The back of our charging cabinet is a flat steel sheet, 2 mm thick, about 800 mm wide and 2 m high. Left alone it would drum and dent. Please design a cross stiffener for its inside; four of the same piece go at different heights.

Two upright posts stand in front of the sheet, with 19.5 mm between its inner face and theirs. Each post is 40 mm wide, with its axis 255 mm from the middle. A push on the sheet from behind should end up in these posts.

The door jambs stand 373 mm from the middle on either side. The stiffener must not reach them.

The body is a weldment. The inside is sheltered, at -25 to 45 °C outside. With 800 cabinets a year we need 3200.

A hat section suits this: two feet to weld to the sheet and a flat crown to lean on the posts. It is laser cut from 2 mm DC01 steel, bent four times, and powder coated with the body. The same grade and thickness as the panel make the welding easy.

The depth is 19.5 mm, exactly the gap, so the crown touches the posts and a push from behind goes straight into them. A shallower hat would let the sheet give way first.

The crown is 50 mm wide and each foot stands out 18 mm, enough for a weld along it. The section has a second moment of area of about 14,000 mm⁴. A flat strip of the same 86 mm width would have 86 × 2³ / 12 = 57.

At 660 mm long it passes each post's outer side by 55 mm, so it also supports the sheet beyond the posts, and ends 43 mm short of the jambs.

The part in CadQuery (millimetres):

```python
"""Back stiffener."""

import cadquery as cq

T = 2  # sheet of body and doors; all bends have an inside radius of one thickness
TUBE = 40
POST_DX = 114.5
VENT_X = 156

crown, depth, foot, length = 50, VENT_X - POST_DX - TUBE / 2 - T, 18, 660

# A hat section along x, with its feet on z = 0.
half = [
    (crown / 2, depth),
    (crown / 2, T),
    (crown / 2 + foot, T),
    (crown / 2 + foot, 0),
    (crown / 2 - T, 0),
    (crown / 2 - T, depth - T),
]
hat = (
    cq.Workplane("YZ")
    .polyline(half + [(-y, z) for y, z in reversed(half)])
    .close()
    .extrude(length / 2, both=True)
)


def at_bend(edge):
    """Whether an edge lies at a bend, not at the free end of a foot."""
    return abs(edge.Center().y) < crown / 2 + T / 2


# Inside of the bends, then outside
hat = (
    hat.edges("|X")
    .filter(lambda e: at_bend(e) and T / 2 < e.Center().z < depth - T / 2)
    .fillet(T)
)
hat = (
    hat.edges("|X")
    .filter(lambda e: at_bend(e) and not T / 2 < e.Center().z < depth - T / 2)
    .fillet(2 * T)
)

result = hat
```
